We need the vessel that collects the juice under a hand press. It should hold 600 ml or more, and show how full it is.

It stands loose on a flat steel base. The strainer cup above is 100 mm across, and its underside is 90.5 mm above the base. Juice falls within 43 mm of the cup's axis. The bowl goes in and out sideways, between a wall flange 75 mm behind the axis and a post 56.5 mm in front of it, and the base's edge is 67 mm to the side of the axis. One wet hand must be able to draw it out full and pour from it.

Juice, peel oil, washing-up water and the odd drop on the floor are to be expected. The press is close to its mass limit, so weight counts. Yearly need: 30,000.

Glass would show the level, but at 3 mm it weighs about four times as much as 2 mm polypropylene and breaks when dropped. So the bowl is injection-moulded PP, smoke-tinted and translucent.

The rim is 124 mm across, which leaves 7.5 mm in the 131.5 mm opening; the bowl is pushed back 6 mm to pass the post. The height is 88 mm, 2.5 mm under the cup. With a full belly of about 120 mm that gives some 730 ml to the brim.

A flat tab at the rim reaches 95 mm from the axis. Turned to the side it stands 28 mm past the base's edge, where the hand finds it. A curved ridge on top, 1.5 mm high, stops the thumb from slipping, and still passes 1 mm below the cup's level.

The body narrows to a 96 mm waist and flares to a 101 mm foot ring; two slides in the mould free that undercut. Walls are 2 mm nearly throughout, so that it cools evenly. The inside corner at the floor is rounded for washing.

CAD program (FreeCAD, mm):

```python
"""Bowl."""

import math

import FreeCAD as App
import Part
from FreeCAD import Vector

BOWL_H, BOWL_WALL, BOWL_RIM_D = 88, 2, 124
BOWL_BELLY_D, BOWL_BELLY_H, BOWL_R = 120, 41, 120
BOWL_WAIST_D, BOWL_WAIST_H, BOWL_FOOT_D = 96, 15, 101
BOWL_FLOOR = 12
TAB_TIP, TAB_ROOT, TAB_R = (95, 27), (42, 44), 12
RIDGE_R, RIDGE_W, RIDGE_H, RIDGE_ARC = 66, 1.6, 1.5, 44


def outline(corners):
    """A face with its outline through corners, rounded where a corner has a radius."""
    points = [Vector(c[0], c[1], 0) for c in corners]
    edges = []
    last = points[0]
    for i in range(1, len(corners)):
        corner = points[i]
        if len(corners[i]) == 2:
            edges.append(Part.LineSegment(last, corner).toShape())
            last = corner
            continue
        r = corners[i][2]
        back = (points[i - 1] - corner).normalize()
        ahead = (points[(i + 1) % len(points)] - corner).normalize()
        half = back.getAngle(ahead) / 2
        start = corner + back * (r / math.tan(half))
        middle = corner + (back + ahead).normalize() * (r / math.sin(half) - r)
        end = corner + ahead * (r / math.tan(half))
        edges.append(Part.LineSegment(last, start).toShape())
        edges.append(Part.Arc(start, middle, end).toShape())
        last = end
    edges.append(Part.LineSegment(last, points[0]).toShape())
    return Part.Face(Part.Wire(edges))


top, belly, waist, foot, rim_z = BOWL_RIM_D / 2, BOWL_BELLY_D / 2, BOWL_WAIST_D / 2, BOWL_FOOT_D / 2, BOWL_H - BOWL_WALL

# under the floor, round the foot ring, up to the rim and down the inside
bowl = outline(
    [(0, BOWL_FLOOR), (waist - BOWL_WALL, BOWL_FLOOR, 1), (foot - BOWL_WALL - 0.2, 0), (foot, 0, 0.5), (foot, 2.5, 3), (waist, BOWL_WAIST_H, 8),
     (belly, BOWL_BELLY_H, BOWL_R), (top, BOWL_H), (top - BOWL_WALL, BOWL_H, 0.8),
     (belly - BOWL_WALL, BOWL_BELLY_H + 0.4, BOWL_R - BOWL_WALL), (waist - BOWL_WALL - 0.6, BOWL_FLOOR + BOWL_WALL, 3), (0, BOWL_FLOOR + BOWL_WALL)],
).revolve(Vector(0, 0, 0), Vector(0, 1, 0), 360)
bowl = bowl.rotated(Vector(0, 0, 0), Vector(1, 0, 0), 90)

# tab
tab = outline(
    [(TAB_ROOT[0], -TAB_ROOT[1]), (TAB_TIP[0], -TAB_TIP[1], TAB_R), (*TAB_TIP, TAB_R), TAB_ROOT],
).translated(Vector(0, 0, rim_z)).extrude(Vector(0, 0, BOWL_WALL))
tab = tab.cut(Part.makeCylinder(top - BOWL_WALL / 2, BOWL_WALL, Vector(0, 0, rim_z)))
bowl = bowl.fuse(tab).removeSplitter()

# thumb ridge
inner, outer = RIDGE_R - RIDGE_W / 2, RIDGE_R + RIDGE_W / 2
c, s = math.cos(math.radians(RIDGE_ARC / 2)), math.sin(math.radians(RIDGE_ARC / 2))
end_x, end_y = RIDGE_R * c - RIDGE_W / 2 * s, RIDGE_R * s + RIDGE_W / 2 * c
arcs = [
    Part.Arc(Vector(outer * c, -outer * s, BOWL_H), Vector(outer, 0, BOWL_H), Vector(outer * c, outer * s, BOWL_H)),
    Part.Arc(Vector(outer * c, outer * s, BOWL_H), Vector(end_x, end_y, BOWL_H), Vector(inner * c, inner * s, BOWL_H)),
    Part.Arc(Vector(inner * c, inner * s, BOWL_H), Vector(inner, 0, BOWL_H), Vector(inner * c, -inner * s, BOWL_H)),
    Part.Arc(Vector(inner * c, -inner * s, BOWL_H), Vector(end_x, -end_y, BOWL_H), Vector(outer * c, -outer * s, BOWL_H)),
]
ridge = Part.Face(Part.Wire([arc.toShape() for arc in arcs])).extrude(Vector(0, 0, RIDGE_H))
ridge_box = App.BoundBox(
    inner * c - 1, -outer * s - 2, BOWL_H - 0.1, outer + 1, outer * s + 2, BOWL_H + RIDGE_H + 0.1
)
bowl = bowl.fuse(ridge).removeSplitter()
ridge_edges = [e for e in bowl.Edges if ridge_box.isInside(e.BoundBox) and isinstance(e.Curve, Part.Circle)]
bowl = bowl.makeFillet(0.6, ridge_edges)

result = bowl
Part.show(result)
```
